This panel closes the left side of a small robot's housing and carries a loudspeaker and a lit round cap, on which a child may press with 50 N. With x back and y up from the wheel axle, and depths from its outer face, it fills a teardrop opening (R38.5 at (-4, 0), R8 at (-4, 112.5)), which has ledges 4.5 deep for the panel's lip and is open under the axle from 45° ahead of straight down to 52° behind, and meets frame posts of 6.5 mm at (-6.5, 99) and (5.5, 56), ending 5 deep; a 28 mm speaker, 6 high, its foam gasket, 1.5 thick and squeezed to 1, and its clamp at (-4, 73), under a snap-in grille of R16 and R4.2, 1.5 thick, with hooks that catch 9.5 deep and end 12.1 deep; a 67 mm cap at (-1, 1.5) with three bosses on R13, and under it a light board with a plug on its back and two screws, 15 to either side of the cap's middle and 8.5 below; and shell screws at (-34.2, -4) and (29.3, -11.4), 8.9 deep, square to flanks that lean 15.7°. The wheel lies 15 deep, its screw 12, a display along the front 3.4; 20,000 yearly.

So many seats on one plate call for a moulding, and ABS is tough and takes thread-forming screws. The plate is 2 mm thick. A 1.6 mm lip round its edge reaches 4.5 deep, or 3.3 beside the display, and stiffens it, with 0.15 of play in the opening.

The upper post enters a socket and takes a screw, whose head lies under the grille and so stays hidden. The lower post only locates the panel. A press on the cap lands far below both, so the foot is tied to the shell on both sides: by a gusseted ear in front and a cored block behind. Their two screw holes run across the mould's draw and are drilled afterwards.

The speaker sits on its gasket, on a ring 3.1 deep, between three short guides, with two clamp bosses beside it. Walls under the grille's slots end 9.5 deep and give its hooks their ledges. The cap's seat is sunk by 0.5 to hide its edge. Two small prongs grip the leads.

CAD program (CadQuery, mm):

```python
"""Left panel."""

import math
import cadquery as cq

DRAFT, LONG_DRAFT = 1, 0.6
GAP = 0.15  # seam between outer pieces
SCREW_L = 6.5
PILOT, PILOT_DEPTH, CLEAR, COUNTERBORE, BOSS_D, BOSS_L = 1.7, 6.3, 2.4, 4.6, 4.8, 7.5
WIDTH = 127.7
SHELL_WALL = 2.5
LOW_R, TOP_R = 41, 10.5
MID_X, LOW_Y, TOP_Y = -4, 0, 112.5  # the teardrop's centre line lies ahead of the axle
FRONT_END, REAR_END = -45, 52  # where the shell ends, in degrees from straight down
FLANK = math.degrees(math.asin((LOW_R - TOP_R) / (TOP_Y - LOW_Y)))
SCREEN_T = 1.2
RIB_T = 1.2
FRONT_FOOT_SEAT = (-12, 13)
BACK_FOOT_SEAT = (-20, 12)
FOOT_SCREW_Z = 55
EAR_T = 2
PANEL_WALL, LIP_DEPTH, LIP_WALL = 2, 4.5, 1.6
FOOT_R = 37  # about the cap's middle
EAR_SIZE, EAR_END_Z = (8, 5), -12  # the ear at the foot's front, over its two gussets
INSERT_Y, INSERT_R, INSERT_TOP_R, INSERT_T = 73, 16, 4.2, 1.5
CATCHES = [(-15.6, -1), (40.5, 1)]  # the insert's hooks: height over the grille's middle, and the way they point
CATCH_DEPTH = 9.5
CATCH_W = 6
PANEL_SCREW_Z, POST_END_Z, POST_D = -3.6, -5, 6.5
CLIP_AT, CLIP_SLOT, CLIP_END_Z = (-20, 55), 0.8, -8  # grips the cores of the speaker's and the light ring's leads
SPEAKER_D = 28
SPEAKER_RIM = 1.5
SEAT_Z = -3.1
SOUND_D = 24.6
GASKET_T, FOAM_SQUEEZE = 1.5, 1 / 3
SPEAKER_Z = SEAT_Z - GASKET_T * (1 - FOAM_SQUEEZE)
CLAMP_R, CLAMP_ANGLE, CLAMP_H, CLAMP_T = 19, 65, 4, 1.5
CLAMP_Z = SPEAKER_Z - SPEAKER_RIM
CAP_AT = (-1, 1.5)
CAP_R = 33.5
CAP_SUNK = 0.5
DISC_BOSS_R, DISC_BOSS_Z, DISC_SCREW_Z = 13, -2.5, -4
RING_SCREWS = [(CAP_AT[0] + x, CAP_AT[1] - 8.5) for x in (-15, 15)]
TOP_POST, LOW_POST = (-6.5, 99), (5.5, 56)
BOARD_T = 1
FACE_SIZE, FACE_AT, GRID_T = (120.8, 84), 65.4, 3
GRID_DEPTH = SCREEN_T + 0.1
FACE_DEPTH = GRID_DEPTH + GRID_T + BOARD_T


def polar(radius, angle, centre=(0, 0)):
    return (centre[0] + radius * math.cos(math.radians(angle)), centre[1] + radius * math.sin(math.radians(angle)))


def below(radius, angle):
    """A point so many degrees behind straight down from the axle."""
    return polar(radius, angle - 90)


def bearing(a, b):
    return math.degrees(math.atan2(b[1] - a[1], b[0] - a[0]))


GRILLE_AT = (MID_X, INSERT_Y)
CLAMP_SCREWS = [polar(CLAMP_R, CLAMP_ANGLE + turn, GRILLE_AT) for turn in (0, 180)]
DISC_BOSSES = [polar(DISC_BOSS_R, angle, CAP_AT) for angle in (30, 150, 270)]
BACK = cq.Plane((*polar(LOW_R, FLANK, (MID_X, LOW_Y)), 0), (0, 0, -1), (*polar(1, FLANK), 0))
FACE = cq.Plane((*polar(LOW_R, 180 - FLANK, (MID_X, LOW_Y)), 0), (0, 0, 1), (*polar(1, 180 - FLANK), 0))


def in_flank(flank, z, at, depth):
    """A place so far along the axle, up a flank and under its face; its own z points out of the flank."""
    return cq.Plane(flank.toWorldCoords((flank.xDir.z * z, at, -depth)), flank.xDir, flank.zDir)


def slope(length, angle=DRAFT):
    return abs(length) * math.tan(math.radians(angle))


def cone(d, root, tip, draft=DRAFT):
    """A round boss from height root to tip, where it is d across; it widens toward the root by its draft."""
    profile = [(0, root), (d / 2 + slope(tip - root, draft), root), (d / 2, tip), (0, tip)]
    return cq.Workplane("XZ").polyline(profile).close().revolve(360, (0, 0, 0), (0, 1, 0))


def bore(d, mouth, floor, draft=0, lead=0):
    """The core of a hole, d across at its floor, with a lead-in chamfer at its mouth."""
    core = cone(d, mouth, floor, draft)
    if lead:
        core = core.union(cone(d, mouth, mouth + math.copysign(lead, floor - mouth), 45))
    return core


def put(tool, *places):
    """Copies of a tool at points or locations."""
    shape = tool.val()
    return cq.Workplane("XY").pushPoints(places).eachpoint(lambda place: shape.moved(place), True)


def belt(circles, z=0, grow=0):
    """The outline of a belt round these circles (x, y, radius; anticlockwise)."""
    circles = [((x, y), r + grow) for x, y, r in circles]
    following = circles[1:] + circles[:1]
    normals = [bearing(a, b) - math.degrees(math.acos((r - s) / math.dist(a, b))) for (a, r), (b, s) in zip(circles, following)]
    first, first_r = circles[0]
    outline = cq.Workplane("XY", origin=(0, 0, z)).moveTo(*polar(first_r, normals[-1], first))
    for k, ((a, r), (b, s)) in enumerate(zip(circles, following)):
        start, end = normals[k - 1], normals[k]
        middle = start + (end - start) % 360 / 2
        outline = outline.threePointArc(polar(r, middle, a), polar(r, end, a)).lineTo(*polar(s, end, b))
    return outline.close()


def teardrop(inset, z=0):
    return belt([(MID_X, LOW_Y, LOW_R), (MID_X, TOP_Y, TOP_R)], z, -inset)


def insert_outline(grow, z=0):
    return belt([(*GRILLE_AT, INSERT_R), (MID_X, TOP_Y, INSERT_TOP_R)], z, grow)


def wedge(start, end, z=0, inset=0, reach=70):
    """A triangle under the axle between two angles, its two sides moved in by inset."""
    tip = below(inset / math.sin(math.radians(end - start) / 2), (start + end) / 2)
    corners = [tip, polar(reach, start - 90, tip), polar(reach, end - 90, tip)]
    return cq.Workplane("XY", origin=(0, 0, z)).polyline(corners).close()


def ruled_loft(low, high):
    return cq.Workplane(obj=cq.Solid.makeLoft([low.val(), high.val()], True))


def panel_seats():
    """The seats of the two screws in the left panel's foot, at the front and at the back."""
    z = FOOT_SCREW_Z - WIDTH / 2
    return [in_flank(FACE, z, *FRONT_FOOT_SEAT), in_flank(BACK, z, *BACK_FOOT_SEAT)]


def foot_plane(seat, z):
    """A level of the panel, with its origin over a seat and its x along the screw, toward the panel's middle."""
    return cq.Plane((seat.origin.x, seat.origin.y, z), seat.zDir * -1, (0, 0, 1))


def panel_feet():
    """A gusseted ear that is screwed to the front shell, and a block that takes the back shell's screw."""
    front, back = panel_seats()
    height, lean = -PANEL_WALL - EAR_END_Z, slope(front.origin.z - EAR_END_Z, LONG_DRAFT)
    spread = 2 * slope(height, LONG_DRAFT)

    def block(seat, width, length):
        return (
            cq.Workplane(foot_plane(seat, EAR_END_Z))
            .center(lean + length / 2, 0)
            .rect(length, width)
            .workplane(offset=height)
            .rect(length + spread, width + spread)
            .loft(ruled=True)
        )

    between_gussets = (
        cq.Workplane(foot_plane(front, EAR_END_Z))
        .center(EAR_T - lean + EAR_SIZE[1] / 2, 0)
        .rect(EAR_SIZE[1], EAR_SIZE[0] - 2 * RIB_T)
        .extrude(height, taper=LONG_DRAFT)
    )
    return (
        block(front, *EAR_SIZE)
        .cut(between_gussets)
        .union(block(back, BOSS_D, BOSS_L))
        .cut(put(bore(CLEAR, 1, -EAR_T - 1), cq.Location(front)))
        .cut(put(bore(PILOT, 0.05, -PILOT_DEPTH, lead=0.35), cq.Location(back)))
    )


edge, lean = SHELL_WALL + GAP, slope(LIP_DEPTH)
notch = ruled_loft(
    wedge(FRONT_END - 0.3, REAR_END + 5), wedge(FRONT_END - 0.3, REAR_END + 5, -LIP_DEPTH, -lean)
).cut(put(cone(2 * (FOOT_R - lean), 0, -LIP_DEPTH), CAP_AT))

foot_rim = (
    wedge(FRONT_END - 3, REAR_END + 5, -PANEL_WALL)
    .extrude(-LIP_DEPTH)
    .cut(put(cone(2 * (FOOT_R - LIP_WALL), -PANEL_WALL, -PANEL_WALL - LIP_DEPTH, 0), CAP_AT))
)
hollow = teardrop(edge + LIP_WALL, -PANEL_WALL).extrude(-LIP_DEPTH).cut(foot_rim)

grid_room = cq.Workplane(
    in_flank(FACE, (FACE_SIZE[0] - WIDTH) / 2 + GAP - LIP_DEPTH / 2, FACE_AT, SHELL_WALL)
).box(LIP_DEPTH, FACE_SIZE[1] + 2, 2 * FACE_DEPTH)  # room for the light grid

panel = (
    ruled_loft(teardrop(edge), teardrop(edge + lean, -LIP_DEPTH))
    .cut(notch)
    .cut(hollow)
    .cut(grid_room)
    .union(panel_feet())
)

# Seat of the speaker insert
panel = panel.union(insert_outline(1.4, -PANEL_WALL).extrude(SEAT_Z + PANEL_WALL))
panel = panel.cut(insert_outline(GAP).extrude(-INSERT_T))
for y, way in CATCHES:
    catch = (
        cq.Workplane("XY", origin=(MID_X, INSERT_Y + y + way * 0.75, SEAT_Z + 0.5))
        .rect(CATCH_W + 1, 1.5)
        .extrude(-CATCH_DEPTH - SEAT_Z - 0.5, taper=LONG_DRAFT)
    )
    slot = cq.Workplane("XY", origin=(MID_X, INSERT_Y + y - way * 0.9, 0)).box(CATCH_W + 0.6, 1.8, -2 * SEAT_Z)
    panel = panel.union(catch).cut(slot)

# Speaker seat
speaker_stops = (
    cq.Workplane("XY", origin=(*GRILLE_AT, SPEAKER_Z - 1.3))
    .polarArray(SPEAKER_D / 2 + GAP + 0.6, 100, 360, 3)
    .box(1.2, 4, SEAT_Z - SPEAKER_Z + 1.8, centered=(True, True, False))
)
lead_clip = (
    cq.Workplane("XY", origin=(*CLIP_AT, -PANEL_WALL))
    .rarray(CLIP_SLOT + 1.1, 1, 2, 1)
    .rect(1.2, 4)
    .extrude(CLIP_END_Z + PANEL_WALL, taper=LONG_DRAFT)
)
clamp_end = CLAMP_Z - CLAMP_H + CLAMP_T
panel = (
    panel.cut(put(bore(SOUND_D, 0, SEAT_Z), GRILLE_AT))
    .union(speaker_stops)
    .union(put(cone(BOSS_D, -PANEL_WALL, clamp_end), *CLAMP_SCREWS))
    .cut(put(bore(PILOT, clamp_end, CLAMP_Z - CLAMP_H + SCREW_L + 0.6, lead=0.3), *CLAMP_SCREWS))
    .union(lead_clip)
)

# Sockets for the frame's posts
panel = (
    panel.union(put(cone(POST_D + 2.6, -PANEL_WALL, POST_END_Z - 1.5), TOP_POST, LOW_POST))
    .cut(put(bore(POST_D + 0.2, POST_END_Z - 1.5, POST_END_Z, DRAFT, 0.4), TOP_POST, LOW_POST))
    .cut(put(bore(POST_D + 0.1, POST_END_Z, -PANEL_WALL, DRAFT), LOW_POST))
    .cut(put(bore(COUNTERBORE, 0, PANEL_SCREW_Z, DRAFT), TOP_POST))
    .cut(put(bore(CLEAR, 0, POST_END_Z), TOP_POST))
)

# Seat of the cap
cable_hole = (
    cq.Workplane("XY", origin=(CAP_AT[0], CAP_AT[1] + 5, 0))
    .rect(12, 20)
    .extrude(-PANEL_WALL - CAP_SUNK)
    .edges("|Z")
    .fillet(2)
)
panel = (
    panel.union(put(cone(2 * (CAP_R + 0.8), -PANEL_WALL, -PANEL_WALL - CAP_SUNK, 0), CAP_AT))
    .cut(put(bore(2 * (CAP_R + GAP), 0, -CAP_SUNK), CAP_AT))
    .union(put(cone(BOSS_D + 3.2, -PANEL_WALL, DISC_SCREW_Z), *DISC_BOSSES))
    .cut(put(bore(BOSS_D + 0.3, -CAP_SUNK, DISC_BOSS_Z, DRAFT, 0.3), *DISC_BOSSES))
    .cut(put(bore(CLEAR, 0, DISC_SCREW_Z), *DISC_BOSSES))
    .union(put(cone(BOSS_D, -PANEL_WALL, -6.5), *RING_SCREWS))
    .cut(put(bore(PILOT, -CAP_SUNK, -6.5, lead=0.3), *RING_SCREWS))
    .cut(cable_hole)
)

foot_core = (  # cores out the foot's block
    cq.Workplane(foot_plane(panel_seats()[1], 0))
    .center(BOSS_L / 2, 0)
    .placeSketch(cq.Sketch().rect(BOSS_L - 3, BOSS_D - 2.6).vertices().fillet(0.5))
    .extrude(FOOT_SCREW_Z - WIDTH / 2 + BOSS_D / 2, taper=DRAFT)
)
panel = panel.cut(foot_core)

result = panel
```
